An aileron on a small aircraft's port wing is made in two lengths. This is the outer one; three are needed a year.

Datum: x in mm along the span from the wing's root.
- It fills x = 1236.3 to 1592.5. The fixed tip is at 1595.2.
- It forms the rear 25% of the wing's section: 60 mm of chord at its inner end, 57 at its outer end. Its nose must be round about the hinge line, with a radius of 8.4 falling to 8.0.
- The inner length has a spigot that reaches 8 mm in, 0.95 inside the contour. It holds the servo's horn and the hinge that fixes the aileron endwise, at x = 1185.
- At x = 1550 a fixed lug, 3 wide and 5.2 high, reaches to the hinge line, bored for a 2 mm pin, 18 long.
- Travel is ±20°.
- At 30 m/s the air presses with 11 N, and 0.22 N m passes into the inner length.
- Sun can warm it by 45 K.

Sintered nylon makes this closed, tapered shell in one piece, with the hinge's seat inside. The walls are 0.8, to keep the aileron light. The inner end is left open: the spigot glues in there, which carries the 0.22 N m, and loose powder runs out before that. The outer end has a 1.2 wall.

Growth along the span shapes the hinge. From the fixed hinge to the lug is 365 mm; at about 90e-6 per kelvin, 45 K lengthens it by 1.5 mm. The slot for the lug is therefore 8 wide, which leaves 2.5 on either side, and the pin, fixed in the surface, slides through the lug. The outer end grows by 1.7 and has 2.7 to the fixed tip.

Around the lug the shell is solid for 22 mm of span, so the pin is held at both ends. A groove open to the front lets the pin be glued in with the lug already on it. The slot flares toward the nose, so the lug stays clear at 20° either way.

The part in CadQuery (millimetres):

```python
"""Port outer aileron."""

import cadquery as cq

BOND = 0.15  # glue line
PLAY = 0.2  # round plugs and tabs
SHELL = 0.8  # wall of the printed stabilisers and control surfaces
FAIRING = 1.2  # wall of cowls and spinners, and of ribs in printed shells
WING_SKIN = 0.8

# A tapered panel with a NACA four-digit section: span along x, chord along y, the root's leading edge at the origin.
SPAN, ROOT, TIP, SWEEP = 1595, 280, 227, 111
THICKNESS, CAMBER, HINGE = 0.125, 0.03, 0.75
EDGE = 2 * WING_SKIN + BOND

AILERON_GAP = 2.5
AILERON_START, AILERON_END = 880, SPAN - AILERON_GAP
AILERON_JOINT = (AILERON_START + AILERON_END) / 2
SLIDING = 1550
HINGE_LUG, HINGE_PIN, HINGE_FLOAT = (3, 5.2), (2, 18), 2.5  # sliding hinges: the lug's width and height, its pin, and the room to either side


def chord(x):
    return ROOT + (TIP - ROOT) * x / SPAN


def point(x, share, side=0, inset=0.0):
    """At that share of the chord: on the upper face (side 1), the lower (-1) or the camber line (0)."""
    half = 5 * THICKNESS * (0.2969 * share**0.5 - 0.126 * share - 0.3516 * share**2 + 0.2843 * share**3 - 0.1036 * share**4)
    arch = CAMBER * (1 - ((share - 0.4) / (0.4 if share < 0.4 else 0.6)) ** 2)
    here = cq.Vector(x, SWEEP * x / SPAN + share * chord(x), (arch + side * half) * chord(x) + side * share * EDGE / 2)
    if not inset:
        return here
    along = (point(x, share + 1e-6, side) - here).normalized()
    return here + cq.Vector(0, along.z, -along.y) * (side * inset)


def last_share(inset):
    """Where the room inside ends, ahead of the trailing edge."""
    return next(s / 100 for s in range(100, 0, -1) if point(SPAN, s / 100, 1).z - point(SPAN, s / 100).z > inset + 0.4)


def nose(x):
    """The radius of the control surface's round nose."""
    return point(x, HINGE, 1).z - point(x, HINGE).z


def curve(points):
    return cq.Edge.makeSpline(points, parameters=list(range(len(points))))


def flap(start, end, inset=0.0):
    """The body of the control surface."""
    sections = []
    for x in (start, end):
        shares = [HINGE + (last_share(inset) - HINGE) * k / 5 for k in range(6)]
        upper, lower = ([point(x, s, side, inset) for s in shares] for side in (1, -1))
        front = point(x, HINGE) - cq.Vector(0, nose(x) - inset, 0)
        sections.append(
            cq.Wire.assembleEdges(
                [
                    curve(upper),
                    cq.Edge.makeLine(upper[-1], lower[-1]),
                    curve(lower[::-1]),
                    cq.Edge.makeThreePointArc(lower[0], front, upper[0]),
                ]
            )
        )
    return cq.Workplane(obj=cq.Solid.makeLoft(sections, True))


def hinge_plane(x):
    """Across the hinge line: local x points aft, local y up."""
    at, on = (point(v, HINGE) for v in (x, x + 1))
    along = (on - at).normalized()
    up = along.cross(cq.Vector(0, 1, 0))
    return cq.Plane(origin=at, xDir=up.cross(along), normal=along)


start = AILERON_JOINT + 0.05
hinge = hinge_plane(SLIDING)

# A hollow flap with a solid block and a swing slot at the hinge
block = cq.Workplane(hinge).center(-7.5, 0).rect(25, 40).extrude(HINGE_PIN[1] / 2 + 2, both=True)
room = flap(start - 1, AILERON_END - FAIRING, SHELL).cut(block)

swing = (
    cq.Workplane(hinge)
    .polyline([(3.4, -3.4), (3.4, 3.4), (-1, 3.4), (-14, 12), (-14, -12), (-1, -3.4)])
    .close()
    .extrude(HINGE_LUG[0] / 2 + HINGE_FLOAT, both=True)
)

# the pin is glued in from the front
pin = (
    cq.Workplane(hinge)
    .center(-8, 0)
    .slot2D(16 + HINGE_PIN[0] + BOND, HINGE_PIN[0] + BOND)
    .extrude(HINGE_PIN[1] / 2 + PLAY, both=True)
)

result = flap(start, AILERON_END).cut(room).cut(swing).cut(pin)
```
